- Catches debris in a pool cleaner: at least 1.5 litres, and grains of 0.2 mm, at 10 m³/h.
- Datum: centre of its underside.
- Water enters from below through a 170 × 22 mm mouth, centred 4 mm behind the datum. The mouth's collar, 174 × 26 mm outside, rises 8 mm past the underside, and a foam ring of 191 × 43 mm round it presses up.
- A rubber flap, 176 × 29 mm, keeps debris in when the flow stops. It hangs on three 3 mm studs, 60 mm apart.
- A separate cover, 252 × 88 mm, sits 131 mm up. Its catches grip under a 2 mm edge at both ends.
- It lifts out upward through 260 × 96 mm.
- Chlorinated water; rinsed with a hose.
- 50,000 a year.

A rigid frame with fine cloth gives the most open area, so I injection mould an ABS frame straight onto four polyester cloths of 180 microns. Nothing has to be sewn or glued, and no grain finds a gap at the cloth's edge.

The walls have twenty panes of 48 × 52 mm, about 0.05 m² in all. At 10 m³/h the water crosses them at 0.056 m/s. The bars between the panes carry the 2 mm walls.

The walls taper by 2° for the mould, and a 3 mm rim matches the cover. Inside is about 2 litres, less than a tenth of it lost to the inlet.

That inlet is a chimney 36 mm high, which clears the collar and lifts the flap above the floor where sand settles. Its slot is 164 × 17 mm, so the flap overlaps it by 6 mm at each end and 3 mm at its free edge.

The model, in build123d:

```python
"""Basket. A frame moulded onto its four cloths. The datum, the centre of its underside, lies at x = 0, y = 88, z = 26; +y points to the rear, +z up."""

import math
from build123d import *

WALL = 2.5
DRAFT = 1
SIDES = (1, -1)  # left, right
CUT = Mode.SUBTRACT
TUB_FLOOR = 18
INLET_Y, INLET_SIZE = 92, (170, 22)
FLAP_STUDS = (-60, 0, 60)
BASKET_Y, BASKET_SIZE, BASKET_FLOOR, BASKET_TOP, BASKET_DRAFT, BASKET_WALL = 88, (246, 82), 26, 157, 2, 2
CHIMNEY_TOP = 62
MESH = 0.3
SIDE = Plane.YZ  # outlines in y and z, heights along x
FRONT = Plane.XZ  # outlines in x and z, heights along -y


def slope(angle):
    return math.tan(math.radians(angle))


def oblong(width, depth, radius=0, at=(0, 0)):
    return [(at[0] + i * width / 2, at[1] + j * depth / 2, radius) for i, j in ((1, -1), (1, 1), (-1, 1), (-1, -1))]


def outline(corners, grow=0, z=0):
    """A closed wire through corners (x, y, radius), moved outward by grow."""
    points = [Vector(c[0], c[1], z) for c in corners]
    hand = math.copysign(1, sum(a.X * b.Y - a.Y * b.X for a, b in zip(points, points[1:] + points[:1])))
    bends = []
    for before, here, after, corner in zip(points[-1:] + points, points, points[1:] + points[:1], corners):
        a, b = (here - before).normalized(), (after - here).normalized()
        moved = here + Vector(a.Y + b.Y, -a.X - b.X) * (hand * grow / (1 + a.dot(b)))
        if len(corner) > 2 and corner[2]:
            radius, half = max(corner[2] + grow * math.copysign(1, hand * a.cross(b).Z), 0.2), math.acos(a.dot(b)) / 2
            reach = radius * math.tan(half)
            bends.append([moved - a * reach, moved + (b - a).normalized() * radius * (1 / math.cos(half) - 1), moved + b * reach])
        else:
            bends.append([moved])
    edges = []
    for bend, following in zip(bends, bends[1:] + bends[:1]):
        edges += [Edge.make_three_point_arc(*bend)] if len(bend) > 1 else []
        edges += [Edge.make_line(bend[-1], following[0])] if (bend[-1] - following[0]).length > 1e-6 else []
    return Wire(edges)


def prism(corners, z0, z1, draft=DRAFT, grow=0, plane=Plane.XY):
    """The outline at z0, run to z1 and narrowing by the draft (widening, if that is negative)."""
    if not draft:
        return plane * Solid.extrude(Face(outline(corners, grow, z0)), (0, 0, z1 - z0))
    return plane * Solid.make_loft([outline(corners, grow, z0), outline(corners, grow - abs(z1 - z0) * slope(draft), z1)], ruled=True)


COLLAR_TOP = 34


def inlet(grow, z0=TUB_FLOOR, z1=COLLAR_TOP):
    return prism(oblong(*INLET_SIZE, 8, (0, INLET_Y)), z0, z1, DRAFT, grow)


BASKET_PLAN = oblong(*BASKET_SIZE, 8, (0, BASKET_Y))
BASKET_RIM, FLAP_Y = 3, INLET_Y - 10
BASKET_ROWS, BASKET_COLUMNS, BASKET_PANE, BASKET_END_PANE = (64, 122), (-81, -27, 27, 81), (48, 52), 48


def basket_form(depth=0):
    return prism(BASKET_PLAN, BASKET_TOP, BASKET_FLOOR + depth, BASKET_DRAFT, -depth)


def chimney(depth=0):
    return inlet(5 - depth, BASKET_FLOOR, CHIMNEY_TOP - 1.25 * depth)


SIDE_MESH = (219, 118)
END_MESH = (55, 118)


def mesh_panel(size):
    """Polyester cloth with openings of 180 microns."""
    with BuildPart() as panel:
        with BuildSketch():
            RectangleRounded(*size, 2)
        extrude(amount=MESH)
    return panel.part


def make_side_mesh():
    return mesh_panel(SIDE_MESH)


def make_end_mesh():
    return mesh_panel(END_MESH)


def mesh_place(way, half):
    """Flush in the inner face of the basket's wall that lies half a width out along way."""
    z = sum(BASKET_ROWS) / 2
    reach = half - BASKET_WALL - (BASKET_TOP - z) * slope(BASKET_DRAFT)
    return Location(Plane((way[0] * reach, BASKET_Y + way[1] * reach, z), (-way[1], way[0], 0), (way[0], way[1], -slope(BASKET_DRAFT))))


def basket_cloths():
    return [mesh_place((0, side), BASKET_SIZE[1] / 2) * make_side_mesh() for side in SIDES] + [mesh_place((side, 0), BASKET_SIZE[0] / 2) * make_end_mesh() for side in SIDES]


cloths = basket_cloths()
with BuildPart() as basket:
    add([basket_form(), prism(BASKET_PLAN, BASKET_TOP, BASKET_TOP - BASKET_WALL, 0, BASKET_RIM)])
    add(basket_form(BASKET_WALL), mode=CUT)
    for side in SIDES:
        rim_x, rim_y = side * BASKET_SIZE[0] / 2, -BASKET_Y + side * BASKET_SIZE[1] / 2
        add([prism(oblong(*BASKET_PANE, 3, (x, z)), rim_y, rim_y - side * 9, plane=FRONT) for x in BASKET_COLUMNS for z in BASKET_ROWS], mode=CUT)
        add([prism(oblong(BASKET_END_PANE, BASKET_PANE[1], 3, (BASKET_Y, z)), rim_x, rim_x - side * 9, plane=SIDE) for z in BASKET_ROWS], mode=CUT)
    add(cloths, mode=CUT)
    # the chimney stands over the inlet, and carries the flap
    add([chimney(), inlet(11.5, BASKET_FLOOR + 1, BASKET_FLOOR + 3)])
    add(chimney(BASKET_WALL), mode=CUT)
    with BuildSketch(Plane.XY.offset(CHIMNEY_TOP)):
        with Locations((0, FLAP_Y + 13.5)):
            RectangleRounded(INLET_SIZE[0] - 6, 17, 6)
        with Locations(*[(x, FLAP_Y) for x in FLAP_STUDS]):
            Circle(1.5)
    extrude(amount=-WALL, mode=CUT)

result = basket.part
```
